This underside of a toy quadcopter houses its battery (18.2 x 18 x 6.1 mm, its left 3.4 mm only 2 mm high to pass under the charge socket, plus 1.8 mm of height for padding) and stands on the floor, from which all heights are taken. Above it lie a circuit board from 11.8 mm up, with a lamp on its underside 3.88 mm outside each motor's axis, four 6 mm motors from 7 mm up on a 32 mm square, each with two 0.4 mm leads on its inner side and pushed down when its propeller is fitted, and a cover with a catch outside each motor, its upper edge 5.05 mm from the axis at 13.1 mm; four 1.2 mm screws with 2.3 mm heads enter from below, 15.4 mm from the centre on the diagonals. A 5.5 mm square camera looks forward at 12.2 mm, a charge socket 7.65 mm wide hangs 3.4 mm below the board at the left flank, and 200,000 are needed a year from tools without side cores.

The shape is deep, thin and full of small seats, so it is injection moulded in ABS with walls of mostly 0.9 mm. The battery box is 18.8 mm square inside at its floor, which lies at 3.9 mm and leaves 7.9 mm under the board for cell and padding. Feet under the motor cups keep the box 3 mm off the ground.

Each cup has a 6.2 mm bore, free round the motor, and a duct on the inner side for the leads. Three rests end 0.15 mm below the motor and take the force when a propeller is pressed on.

A loop at each cup springs over the cover's catch, with 0.3 mm of overlap. Notches in the rim free its legs from a height of 10.2 mm, which makes them longer and softer. The loop's window lets mould steel rise from below, so no side core is needed. The screw heads sink in 2.8 mm pockets, with 1 mm of plastic above them. The camera seat and socket opening are open at the top.

The part in FreeCAD (millimetres):

```python
"""Lower shell."""

import math

import FreeCAD as App
import Part
from FreeCAD import Vector

MOTOR_SQUARE = 32
ARM = MOTOR_SQUARE / math.sqrt(2)  # middle to motor axis
ARMS = {"front left": -45, "front right": -135, "rear right": 135, "rear left": 45}
CLOCKWISE = ("front left", "rear right")
SEAM = 12.2  # middle of the board, and the lens axis
BOARD_T = 0.8
BOARD_Z = SEAM - BOARD_T / 2
WALL = 0.9
FLANK_CENTRE, FLANK_R = 25.6, 14.9  # the hollow arc between two arms
BODY_R = 21  # the arms end inside the cups
HOUSING, HOUSING_Y, HOUSING_BACK, HOUSING_BLEND = 7.5, -11.3, -9.2, 0.3
NOSE_R, NOSE_TIP_R, NOSE_Y = 3.55, 3, -13
TONGUE_W = 10  # the shells meet here, in a notch of the board
BELLY_Z = 8.8
BELLY_ARC = (5.2, 12.3, 5.05)  # inset and height of its centre, radius
BOX, BOX_Z, BOX_R, BOX_DRAFT = 20.6, 3, 2, 1
BULGE_R = (4.5, 4.15)  # under the board, at the belly
CUP_R, CUP_Z = (3.85, 3.8), 5.3
DUCT_REACH, DUCT_W = 4.5, 4.2  # way of the motor leads
FOOT = [(0, 3, 42, 0.9), (CUP_Z - 1, 3.08, 50, 1.2), (CUP_Z, 3, 50, 1.5)]
LOOP_R, LOOP_Z, LOOP_SPAN, WINDOW_SPAN = (4.75, 5.6), (13.3, 14.3), 104, 78
LOOP_ROOT_Z, LOOP_KNEE_Z = 9.6, 11.2
RELIEF_Z, RELIEF_SPAN = 10.2, 13  # the rim is notched on both sides of each leg, so that the leg springs from this height
LAMP_NOTCH = 1.1  # deep, between the legs, so that the rim clears the lamp
CUP_FLOOR = 6.2  # the motor's leads lie free over it
RESTS, REST_R, REST_W, REST_GAP = (-100, 0, 100), 2.1, 0.9, 0.15  # three rests, clear of the leads, back the motor while its propeller is pressed on
PIP_D, PIP_H, PIP_PITCH = 0.6, 0.15, 1.4  # one pip under a clockwise blade and under its cup, two under the others
SCREW_AT = 15.4
SCREW_Z = 10.8
SCREW_CLEAR = 1.4
SCREW_POCKET = 2.8
BOSS_D = 3.2
BULKHEAD_T = 4.2
BULKHEAD_TOP = 11.1
MOTOR_D = 6
MOTOR_Z = 7
CUP_BORE = MOTOR_D + 0.2
BARREL_D = 4.5
HOLDER, HOLDER_Y, CAMERA_BACK = 5.5, -10.6, -9.5  # its back lies flush with the wall of the battery box
SOCKET = (4.2, 4.25, 3.4)
SOCKET_EARS = (2.8, 7.65, 2.6)
ORIGIN, Z_AXIS = Vector(0, 0, 0), Vector(0, 0, 1)


def polar(along, angle, across=0, z=0):
    """The point at that distance along an arm, and across it."""
    c, s = math.cos(math.radians(angle)), math.sin(math.radians(angle))
    return Vector(along * c - across * s, along * s + across * c, z)


def at_arms(along, z=0):
    """A place on each arm, with x pointing outward."""
    return [App.Placement(polar(along, a, z=z), App.Rotation(Z_AXIS, a)) for a in ARMS.values()]


def placed(shape, places):
    """A copy of the shape at each place."""
    return [shape.transformed(place.toMatrix()) for place in places]


def sector(outline, span, start=None):
    """An outline of (radius, height) swept about z through span degrees: from start, or evenly about +x."""
    points = [Vector(r, 0, z) for r, z in outline]
    face = Part.Face(Part.makePolygon(points + points[:1]))
    face.rotate(ORIGIN, Z_AXIS, -span / 2 if start is None else start)
    return face.revolve(ORIGIN, Z_AXIS, span)


def rounded_rectangle(x, length, width, radius, z):
    """A wire at height z, with its middle at x."""
    a, b = length / 2 - radius, width / 2 - radius
    arcs = []
    for cx, cy, angle in ((a, b, 0), (-a, b, 90), (-a, -b, 180), (a, -b, 270)):
        centre = Vector(x + cx, cy, z)
        arcs.append(Part.Arc(*[centre + polar(radius, angle + turn) for turn in (0, 45, 90)]))
    edges = []
    for arc, following in zip(arcs, arcs[1:] + arcs[:1]):
        edges += [arc.toShape(), Part.LineSegment(arc.EndPoint, following.StartPoint).toShape()]
    return Part.Wire(edges)


def drafted_block(x, length, width, radius, z, height, draft=1):
    """A rounded block that widens upward by the draft angle."""
    grow = height * math.tan(math.radians(draft))
    return Part.makeLoft([
        rounded_rectangle(x, length, width, radius, z),
        rounded_rectangle(x, length + 2 * grow, width + 2 * grow, radius + grow, z + height),
    ], True, True)


def round_bottom(shape, z, radius):
    """Fillet all edges that lie at the bottom height z."""
    return shape.makeFillet(radius, [e for e in shape.Edges if e.CenterOfMass.z < z + 0.01])


def pips(clockwise):
    """Distances in the row of pips that pairs a propeller with its motor."""
    return [k * PIP_PITCH for k in range(1 if clockwise else 2)]


def pip():
    """It hangs under z = 0."""
    return Part.makeCone(PIP_D / 2 - PIP_H / 2, PIP_D / 2 + 1.5 * PIP_H, 2 * PIP_H, Vector(0, 0, -PIP_H))


FLANKS = [App.Placement(polar(FLANK_CENTRE, a), App.Rotation(Z_AXIS, a + 180)) for a in (0, 90, 180, 270)]  # x points to the middle


def nose(side):
    """The upper (1) or lower (-1) half of the camera's housing and round nose."""
    end = SEAM + side * HOUSING / 2
    sections = []
    for inset, z in ((0, SEAM), (HOUSING / 2 * math.tan(math.radians(1)), end)):
        x, front, back = HOUSING / 2 - inset, HOUSING_Y + inset, HOUSING_BACK - inset
        sections.append(Part.makePolygon([Vector(-x, front, z), Vector(x, front, z), Vector(x, back, z), Vector(-x, back, z), Vector(-x, front, z)]))
    housing = Part.makeLoft(sections, True, True)
    housing = housing.makeFillet(0.6, [e for e in housing.Edges if abs(e.CenterOfMass.z - end) < 0.01 and abs(e.CenterOfMass.x) > 1])
    front_face = min(housing.Faces, key=lambda f: f.CenterOfMass.y)
    housing = housing.makeFillet(HOUSING_BLEND, [e for e in front_face.Edges if abs(e.CenterOfMass.z - SEAM) > 0.1])

    # the arc leaves the nose's side tangentially
    step = NOSE_R - NOSE_TIP_R
    radius = (step ** 2 + 1) / (2 * step)
    half = math.atan(step)
    outline = Part.makePolygon([
        Vector(NOSE_TIP_R, NOSE_Y, SEAM),
        Vector(0, NOSE_Y, SEAM),
        Vector(0, HOUSING_Y + 0.5, SEAM),
        Vector(NOSE_R, HOUSING_Y + 0.5, SEAM),
        Vector(NOSE_R, NOSE_Y + 1, SEAM),
    ])
    arc = Part.Arc(
        Vector(NOSE_R, NOSE_Y + 1, SEAM),
        Vector(NOSE_R - radius + radius * math.cos(half), NOSE_Y + 1 - radius * math.sin(half), SEAM),
        Vector(NOSE_TIP_R, NOSE_Y, SEAM),
    )
    face = Part.Face(Part.Wire(outline.Edges + [arc.toShape()]))
    tip = face.revolve(Vector(0, 0, SEAM), Vector(0, -side, 0), 180)
    return housing.fuse(tip).removeSplitter()


def camera_seat():
    """The room of the lens barrel and its square holder."""
    size = HOLDER + 0.2
    holder = Part.makeBox(size, CAMERA_BACK - HOLDER_Y + 0.55, size, Vector(-size / 2, HOLDER_Y - 0.05, SEAM - size / 2))
    barrel = Part.makeCylinder(BARREL_D / 2 + 0.05, 4, Vector(0, HOLDER_Y, SEAM), Vector(0, -1, 0))
    return holder.fuse(barrel).removeSplitter()


def board_rebate():
    """The slice that the board takes between the shells: all but the tongue beside the camera."""
    board = Part.makeBox(60, 60, BOARD_T, Vector(-30, -30, BOARD_Z))
    return board.cut(Part.makeBox(TONGUE_W, 24, BOARD_T, Vector(-TONGUE_W / 2, -32, BOARD_Z)))


def belly_body(depth, top):
    """Arms and battery box of the lower shell, at a depth under the skin, up to the height top."""
    inset, height, radius = BELLY_ARC
    floor = BOX_Z + depth
    flank = Part.makeCylinder(FLANK_R + inset, 7, Vector(0, 0, BELLY_Z - 1))
    flank = flank.cut(Part.makeTorus(FLANK_R + inset, radius - depth, Vector(0, 0, height)))

    size = BOX - 2 * depth
    box = drafted_block(0, size, size, max(BOX_R - depth, 0.6), floor, top - floor, BOX_DRAFT)
    box = round_bottom(box, floor, 0.3 if depth else 0.6)

    body = Part.makeCylinder(BODY_R, top - BELLY_Z - depth, Vector(0, 0, BELLY_Z + depth))
    for tool in placed(flank, FLANKS):
        body = body.cut(tool)
    return body.fuse(box).removeSplitter()


def cup():
    """Motor cup with the duct of its leads and two feet; x points outward."""
    sections = []
    for z, radius, span, thick in FOOT:
        first, last, t = 90 - span / 2, 90 + span / 2, thick / 2
        inner, outer = radius - t, radius + t
        sections.append(Part.Wire([
            Part.Arc(polar(outer, first, z=z), polar(outer, 90, z=z), polar(outer, last, z=z)).toShape(),
            Part.Arc(polar(outer, last, z=z), polar(radius, last, t, z), polar(inner, last, z=z)).toShape(),
            Part.Arc(polar(inner, last, z=z), polar(inner, 90, z=z), polar(inner, first, z=z)).toShape(),
            Part.Arc(polar(inner, first, z=z), polar(radius, first, -t, z), polar(outer, first, z=z)).toShape(),
        ]))
    foot = round_bottom(Part.makeLoft(sections, True, True), 0, 0.3)

    duct = drafted_block(-DUCT_REACH / 2, DUCT_REACH, DUCT_W, 1, CUP_Z, BELLY_Z + 1.5 - CUP_Z)
    duct = round_bottom(duct, CUP_Z, 0.6)

    # the bulge, with its lower corner rounded
    rim = Vector(BULGE_R[0], 0, SEAM)
    waist = Vector(BULGE_R[0] - 0.1, 0, (SEAM + BELLY_Z) / 2)
    bulge = Part.Circle(rim, waist, Vector(BULGE_R[1], 0, BELLY_Z - 0.2))
    blend = 0.3
    z = BELLY_Z - 0.2 + blend
    x = bulge.Center.x + math.sqrt((bulge.Radius - blend) ** 2 - (z - bulge.Center.z) ** 2)
    centre = Vector(x, 0, z)
    outward = (centre - bulge.Center).normalize()
    down = Vector(0, 0, -1)
    upper, lower = centre + outward * blend, centre + down * blend
    between = centre + (outward + down).normalize() * blend
    outline = Part.makePolygon([
        lower,
        Vector(CUP_R[0], 0, BELLY_Z - 0.2),
        Vector(CUP_R[1], 0, CUP_Z),
        Vector(0, 0, CUP_Z),
        Vector(0, 0, SEAM),
        rim,
    ])
    wire = Part.Wire([Part.Arc(rim, waist, upper).toShape(), Part.Arc(upper, between, lower).toShape()] + outline.Edges)
    part = Part.Face(wire).revolve(ORIGIN, Z_AXIS, 360)
    part = part.fuse(duct).removeSplitter()
    return part.multiFuse([foot, foot.rotated(ORIGIN, Z_AXIS, 180)]).removeSplitter()


def loop_relief():
    """The notches of a cup's rim, round the legs of its loop and under the lamp; x points outward."""
    inside, outside, span = CUP_BORE / 2, BULGE_R[0] + 0.1, (LOOP_SPAN - WINDOW_SPAN) / 2 + 2 * RELIEF_SPAN
    legs = [
        sector([(inside, RELIEF_Z), (outside - 0.1, RELIEF_Z), (outside + 0.05, SEAM), (inside, SEAM)], span, start)
        for start in (WINDOW_SPAN / 2 - RELIEF_SPAN, -LOOP_SPAN / 2 - RELIEF_SPAN)
    ]
    lamp = sector([(inside, BOARD_Z - LAMP_NOTCH), (outside - 0.05, BOARD_Z - LAMP_NOTCH), (outside + 0.02, SEAM), (inside, SEAM)], WINDOW_SPAN)
    return lamp.multiFuse(legs).removeSplitter()


def clip_loop():
    """A bar on two cranked legs, which springs over the cover's catch; x points outward."""
    (r0, r1), root = LOOP_R, BULGE_R[1] - WALL + 0.45
    top = LOOP_Z[1]
    outline = [Vector(r, 0, z) for r, z in (
        (root, RELIEF_Z), (root, LOOP_ROOT_Z), (BULGE_R[1], LOOP_ROOT_Z), (r1 - 0.02, LOOP_KNEE_Z),
        (r1, BOARD_Z), (r1 - 0.03, top), (r0 + 0.03, top))]

    # the inner knee is rounded
    knee, blend = Vector(r0, 0, LOOP_KNEE_Z + 0.3), 0.6
    up = (outline[-1] - knee).normalize()
    down = (outline[0] - knee).normalize()
    half = up.getAngle(down) / 2
    upper = knee + up * (blend / math.tan(half))
    lower = knee + down * (blend / math.tan(half))
    between = knee + (up + down).normalize() * (blend / math.sin(half) - blend)
    polygon = Part.makePolygon([lower] + outline + [upper])
    face = Part.Face(Part.Wire(polygon.Edges + [Part.Arc(upper, between, lower).toShape()]))
    face.rotate(ORIGIN, Z_AXIS, -LOOP_SPAN / 2)
    part = face.revolve(ORIGIN, Z_AXIS, LOOP_SPAN)

    part = part.makeFillet(1, [e for e in part.Edges if isinstance(e.Curve, Part.Line) and e.CenterOfMass.z > top - 0.01])
    part = part.makeFillet(0.25, [
        e for e in part.Edges
        if isinstance(e.Curve, Part.Circle) and e.CenterOfMass.z > top - 0.01 and e.Curve.Radius > r0 + 0.5
    ])
    part = part.cut(sector([(r0 - 0.1, top - 0.6), (r0 + 0.35, top + 0.15), (r0 - 0.1, top + 0.15)], 360, 0))  # lead-in
    return part.cut(sector([(3, BELLY_Z), (8, BELLY_Z), (8, LOOP_Z[0]), (3, LOOP_Z[0])], WINDOW_SPAN))  # window


def cup_room():
    """The inside of a cup: the motor's room with three rests, and the duct of its leads; x points outward."""
    floor, bore = CUP_FLOOR, CUP_BORE / 2
    part = sector([(0, floor), (bore - 0.7, floor), (bore, floor + 0.8), (bore, BELLY_Z + 0.6), (BULGE_R[1] - WALL + 0.15, BELLY_Z + 1.2),
                   (BULGE_R[0] - WALL, SEAM + 1), (0, SEAM + 1)], 360, 0)
    rest = Part.makeBox(1.5, REST_W, MOTOR_Z - REST_GAP - floor, Vector(REST_R, -REST_W / 2, floor))
    for angle in RESTS:
        part = part.cut(rest.rotated(ORIGIN, Z_AXIS, angle))
    duct = drafted_block((WALL - DUCT_REACH) / 2, DUCT_REACH - WALL, DUCT_W - 2 * WALL, 0.4, floor, SEAM + 1 - floor)
    part = part.fuse(duct).removeSplitter()
    return part.fuse(loop_relief()).removeSplitter()


def socket_notch():
    """The stepped opening of the charge socket and its ears."""
    steps = []
    for _, wide, high in (SOCKET, SOCKET_EARS):
        top, bottom = SEAM + 1, BOARD_Z - high - 0.25
        a = (wide + 0.9) / 2
        b = a - (top - bottom) / math.tan(math.radians(87))
        outline = Part.makePolygon([Vector(8, -a, top), Vector(8, -b, bottom), Vector(8, b, bottom), Vector(8, a, top), Vector(8, -a, top)])
        steps.append(Part.Face(outline).extrude(Vector(4, 0, 0)))
    return steps[0].fuse(steps[1]).removeSplitter()


def make_lower_shell():
    room = belly_body(WALL, SEAM + 0.05)
    # a bulkhead over each screw's head, and a boss up to the board
    bulkhead = Part.makeBox(BULKHEAD_T, 10, BULKHEAD_TOP - BELLY_Z, Vector(-BULKHEAD_T / 2, -5, 0))
    boss = Part.makeCone(BULKHEAD_T / 2 - 0.05, BOSS_D / 2 - 0.05, BOARD_Z + 0.1 - BULKHEAD_TOP)
    room = room.cut(placed(bulkhead, at_arms(SCREW_AT, BELLY_Z)))
    room = room.cut(placed(boss, at_arms(SCREW_AT, BULKHEAD_TOP)))

    part = belly_body(0, SEAM)
    part = part.multiFuse(placed(cup(), at_arms(ARM))).removeSplitter()
    part = part.fuse(nose(-1)).removeSplitter()
    part = part.cut(room)
    part = part.cut(placed(cup_room(), at_arms(ARM)))
    part = part.cut(camera_seat())
    part = part.cut(board_rebate())
    part = part.cut(socket_notch())
    part = part.multiFuse(placed(clip_loop(), at_arms(ARM))).removeSplitter()

    screw = Part.makeCylinder(SCREW_POCKET / 2, SCREW_Z - BELLY_Z).fuse(Part.makeCylinder(SCREW_CLEAR / 2, 4))
    part = part.cut(placed(screw, at_arms(SCREW_AT, BELLY_Z)))
    part = part.multiFuse([
        pip().translated(polar(ARM + step, angle, z=CUP_Z))
        for name, angle in ARMS.items() for step in pips(name in CLOCKWISE)
    ])
    return part.removeSplitter()


result = make_lower_shell()
Part.show(result)
```
